A pneumatic press has its cylinder upright inside a box-shaped head. We need the plate that closes the head on top and still lets people in.

Datum: the middle of the access opening, x across, y to the rear, in mm.
- Side plates: inner faces at x ±229. Front frame: rear face at y -248. Back plate: inner face at y 672. The part is joined to the two side plates and only butts against the other two.
- The cylinder, 110 square, stands at (0, -10) and is lifted in and out from above with valves that reach y 107.
- Lifting shackles sit below at (±140, -140) and (±140, 120), and their slings must come up freely.
- A thin cover closes the opening, held by M5 screws from above at x ±210, y -170, 0 and 170. The underside can't be reached.
- 200 a year; indoors.

The plate has to fill a space of 458 x 920 mm between four neighbours, so those faces set its outline. I take 3 mm S235, laser cut and welded in; it ties the side plates together at the top, and nothing on it needs a fold.

The opening is 400 x 380 mm. It clears the cylinder with its valves, and all four shackle points lie inside it, so the whole machine can be slung through the same hatch that serves the cylinder. That leaves a 29 mm strip along each side plate. Corners of 15 mm radius avoid a sharp notch.

The cover's screws fall on those strips. Six 6.4 mm holes take press-in M5 nuts, because nobody can hold a loose nut from below. They leave nearly 7 mm of metal to the opening.

The model, in FreeCAD:

```python
"""Roof. About the middle of the hatch."""

import FreeCAD as App
import Part
from FreeCAD import Vector


def grid(us, vs):
    return [(u, v) for u in us for v in vs]


def both(u):
    return (-u, u)


def row(count, pitch, middle=0):
    return [middle + (k - (count - 1) / 2) * pitch for k in range(count)]


CLINCH_HOLE = {3: 4.2, 4: 5.4, 5: 6.4, 6: 8.7}
FRAME_W, SIDE_T, SKIN_T = 470, 6, 3
INNER_W = FRAME_W - 2 * SIDE_T
BACK_Y = 1105
HEAD_Y = 177
PANEL_FRAME_T = 5
HATCH, HATCH_Y = (400, 380), 430
HATCH_SCREWS = grid(both(HATCH[0] / 2 + 10), row(3, 170))

front = HEAD_Y + PANEL_FRAME_T - HATCH_Y
back = BACK_Y - SKIN_T - HATCH_Y
skin = Part.makeBox(INNER_W, back - front, SKIN_T, Vector(-INNER_W / 2, front, -SKIN_T))

window = Part.makeBox(HATCH[0], HATCH[1], SKIN_T, Vector(-HATCH[0] / 2, -HATCH[1] / 2, -SKIN_T))
window = window.makeFillet(15, [e for e in window.Edges if e.BoundBox.ZLength > SKIN_T / 2])

holes = [Part.makeCylinder(CLINCH_HOLE[5] / 2, SKIN_T, Vector(x, y, -SKIN_T)) for x, y in HATCH_SCREWS]

result = skin.cut([window] + holes)
Part.show(result)
```
